Pallets on a conveyor run into this rod; air raises and lowers it by 20.5 mm. All heights are from the face where it seats on the piston.

- Upwards, the tip lies at 74.5 mm. The finished diameter is 25 mm, f7.
- A bronze bush, 25.04 to 25.06 mm in bore, guides it from 3.5 to 43.5 mm when raised. A nitrile seal and scraper wipe it above that, and the cover carrying them is slid on over the tip.
- Downwards, the piston offers a 12 mm seat 3 mm deep, then an M10 × 1.25 thread to 18.5 mm. Nothing may pass 21 mm. The joint is tightened to 10 N m, and the rod's running surface mustn't be gripped.

The blow is 3,125 N sideways at 69.5 mm, from a flat steel face 10 mm high that may be tilted, so reckon with 625 N/mm at its edge. Yearly need: 6,000.

Bending is mild: 3,125 N on a 26.5 mm lever to the bush's edge gives 54 MPa. The contact decides. At 625 N/mm a steel face presses with about 1,350 MPa, and the stress under the skin is about 750 MPa. Plain C45 yields near 305 and would dent.

So I turn it from C45 bar, then induction harden the running length to 54 HRC, 1.5 mm deep. It is ground to 24.93 mm and given 0.02 mm of hard chrome, which resists wear in the bush and seal. Baking after plating guards the hard steel against embrittlement.

The stud stays soft. An 11.97 mm pilot centres the rod in the piston, and the M10 thread behind it engages over about 13 mm. A 5 mm hexagon socket in the stud's end takes the tightening torque, so nothing grips the chrome. The tip has a 30 degree chamfer, 1 mm deep, to open the seal's lips when the cover goes on.

The model, in FreeCAD:

```python
"""Piston rod."""

import math
import FreeCAD as App
import Part
from FreeCAD import Vector

stroke = 20
overtravel = 0.5  # the stroke is 20 +1.4/0, and bumpers and shoulders scatter by 0.4
travel = stroke + overtravel
rod_d = 25
edge_break = 0.3
seal_lead_angle = 30
drill_angle = 118
tube_l = 54 + stroke
floor_t = 5
boss_h = 28
piston_h = 21
piston_seat_d = 12
bumper_proud = 1
chrome_t = 0.02
rod_ground_d = rod_d - 0.03 - 2 * chrome_t  # 25 f7 once plated
rod_tip_chamfer = 1
rod_tip_l = rod_tip_chamfer / math.tan(math.radians(seal_lead_angle))
tip_dish_d = 11
tip_dish_depth = 0.2
stud_d = 10  # M10x1.25
stud_pitch = 1.25
stud_l = 19.5
rod_pilot_d = piston_seat_d - 0.03
rod_pilot_l = 2.5
rod_relief_d = 8.2
rod_relief_l = 2 * stud_pitch
socket_w = 5.05  # in the stud's end, for an ISO 2936 hexagon key of 5
socket_l = 6
socket_drill_d = 5.2
socket_drill_l = socket_l + 1.5  # room for the broach's chips
socket_mouth_d = 6.2
piston_z = floor_t + bumper_proud + travel
shoulder_z = piston_z + piston_h
tip_z = tube_l + boss_h + stroke
rod_l = tip_z - shoulder_z


def half_section(*corners):
    """A face to revolve about Z, from (diameter, z) corners."""
    points = [Vector(d / 2, 0, z) for d, z in corners]
    return Part.Face(Part.makePolygon(points + points[:1]))


def groove_section(d0, d1, z0, z1):
    """A rectangular half section between two diameters and two heights."""
    return half_section((d0, z0), (d1, z0), (d1, z1), (d0, z1))


def drill_point(d):
    """Length of a twist drill's point."""
    return d / 2 / math.tan(math.radians(drill_angle / 2))


origin = Vector(0, 0, 0)
z_axis = Vector(0, 0, 1)
thread_lead = (stud_d - rod_relief_d) / 2

# Threaded stud, pilot, and the running length with its dished tip
rod = half_section(
    (0, -stud_l), (rod_relief_d, -stud_l), (stud_d, thread_lead - stud_l), (stud_d, -rod_pilot_l),
    (rod_pilot_d - 2 * edge_break, -rod_pilot_l), (rod_pilot_d, edge_break - rod_pilot_l), (rod_pilot_d, 0),
    (rod_ground_d - 2 * edge_break, 0), (rod_ground_d, edge_break), (rod_ground_d, rod_l - rod_tip_l),
    (rod_ground_d - 2 * rod_tip_chamfer, rod_l), (tip_dish_d, rod_l), (0, rod_l - tip_dish_depth)).revolve(origin, z_axis, 360)

# Thread relief
relief = groove_section(rod_relief_d, rod_d, -rod_pilot_l - rod_relief_l, -rod_pilot_l).revolve(origin, z_axis, 360)
rod = rod.cut(relief).removeSplitter()

# Hexagon socket, broached in a drilled hole
drilled_hole = half_section(
    (0, -stud_l), (socket_mouth_d, -stud_l), (socket_drill_d, (socket_mouth_d - socket_drill_d) / 2 - stud_l),
    (socket_drill_d, socket_drill_l - stud_l), (0, socket_drill_l + drill_point(socket_drill_d) - stud_l)).revolve(origin, z_axis, 360)
rod = rod.cut(drilled_hole)
socket_r = socket_w / 2 / math.cos(math.radians(30))
hexagon = [Vector(socket_r * math.cos(math.radians(60 * i)), socket_r * math.sin(math.radians(60 * i)), -stud_l)
           for i in range(6)]
socket = Part.Face(Part.makePolygon(hexagon + hexagon[:1])).extrude(Vector(0, 0, socket_l))
rod = rod.cut(socket).removeSplitter()

result = rod
Part.show(result)
```
